A lift carriage runs between two columns. Its left side needs an upright that holds four rollers, 52 mm across. Datum: lower, outer, rear corner; x inward, y forward, z up.

- M8 axle screws along x at (y 19.6, z 33) and (y 20.4, z 309), each with 1.4 kN fore and aft.
- M8 axle screws along y at (x 15.25; z 63 and 279), for rollers on the rear face, each with 1.8 kN sideways.
- Each roller's centre lies 1 mm below its screw's axis.
- The column is 11 mm outside the outer face.
- A steel side plate is welded to the inner face up to z = 130, with a 14 mm hole at (y 19.6, z 33) for the lower screw's head, and a belt pad to the rear face from z = 94 to 238.
- Rubber buffers meet both ends at (x 11, y 20) and must not touch the rollers.
- Position sensor: two M3 screws in the front face, x = 12, z = 208 and 218.
- 300 a year.

Rollers on the outer and rear faces, welds on the inner and rear ones and buffers at both ends call for a solid bar. It is sawn from S235, 45 x 40, then drilled and welded into the carriage.

Its length is 340. The outer rollers' rims then end 6 mm inside each end, so the buffers meet the bar first.

Above the side plate the bar stands free. The upper rollers bend it there with 1.4 kN x 179 mm = 251 N m one way and 1.8 kN x 149 mm = 268 N m the other. On section moduli of 12,000 and 13,500 mm³ the worst corner sees about 41 MPa. The section is stiff rather than highly stressed, which keeps the rollers in line.

The axle holes are 8.2 and go right through, so the screws are driven from the far face. Crossing holes lie 30 apart in height and never meet. The M3 threads are blind, 8 deep.

The part in CadQuery (millimetres):

```python
"""Left upright."""

import math
import cadquery as cq

SIDES = (1, -1)
PITCH = {3: 0.5, 4: 0.7, 5: 0.8, 6: 1, 8: 1.25, 10: 1.5, 12: 1.75}  # ISO metric coarse
COLUMN_X = 320
ROLLER_PLAY = 0.1
SIDE_PLAY = 0.25
CHANNEL_W = 53
UPRIGHT_X, UPRIGHT_Y, UPRIGHT_Z = (264, 309), (107, 147), (290, 630)
ROLLER_D = 52
ECCENTRIC = 1
MAIN_ROLLERS = (322, 598)
SIDE_ROLLERS = (352, 568)
ROLLER_SHIFT = [s * ((CHANNEL_W - ROLLER_D) / 2 - ROLLER_PLAY) for s in SIDES]  # the load ahead of the columns presses the low rollers back in the column's channel, the high ones forward
SIDE_ROLLER_X = COLUMN_X - ROLLER_D / 2 - SIDE_PLAY
AXLE_HOLE = 8.2
LIFT_SENSOR_Z = 500
SENSOR_HOLES = (-8, 2)


def slope(degrees):
    return math.tan(math.radians(degrees))


def tap(d, depth):
    """Blind thread: its core hole runs three pitches deeper and ends in the drill's point."""
    core, deep = round(d - PITCH[d] + 0.01, 1), depth + 3 * PITCH[d]
    return (
        cq.Workplane("XY")
        .polyline([
            (0, 0),
            (d / 2, 0),
            (d / 2, depth),
            (core / 2, depth),
            (core / 2, deep),
            (0, deep + core / 2 / slope(59)),
        ])
        .close()
        .revolve(360, (0, 0, 0), (0, 1, 0))
    )


def upright():
    """Its origin is on the lower face, at the outer rear edge; x points outward and y to the rear, both opposite to the brief's."""
    wide, deep, up = UPRIGHT_X[1] - UPRIGHT_X[0], UPRIGHT_Y[1] - UPRIGHT_Y[0], lambda z: z - UPRIGHT_Z[0]
    main_axles = (
        cq.Workplane("YZ")
        .pushPoints([(y - deep / 2, up(z) + ECCENTRIC) for y, z in zip(ROLLER_SHIFT, MAIN_ROLLERS)])
        .circle(AXLE_HOLE / 2)
        .extrude(-wide)
    )
    side_axles = (
        cq.Workplane("XZ")
        .pushPoints([(SIDE_ROLLER_X - UPRIGHT_X[1], up(z) + ECCENTRIC) for z in SIDE_ROLLERS])
        .circle(AXLE_HOLE / 2)
        .extrude(deep)
    )
    part = (
        cq.Workplane("XY")
        .box(wide, deep, up(UPRIGHT_Z[1]), centered=False)
        .translate((-wide, -deep, 0))
        .cut(main_axles)
        .cut(side_axles)
    )
    for u in SENSOR_HOLES:
        part = part.cut(tap(3, 8).translate((-12, -deep, up(LIFT_SENSOR_Z) - u)))
    return part


result = upright()
```
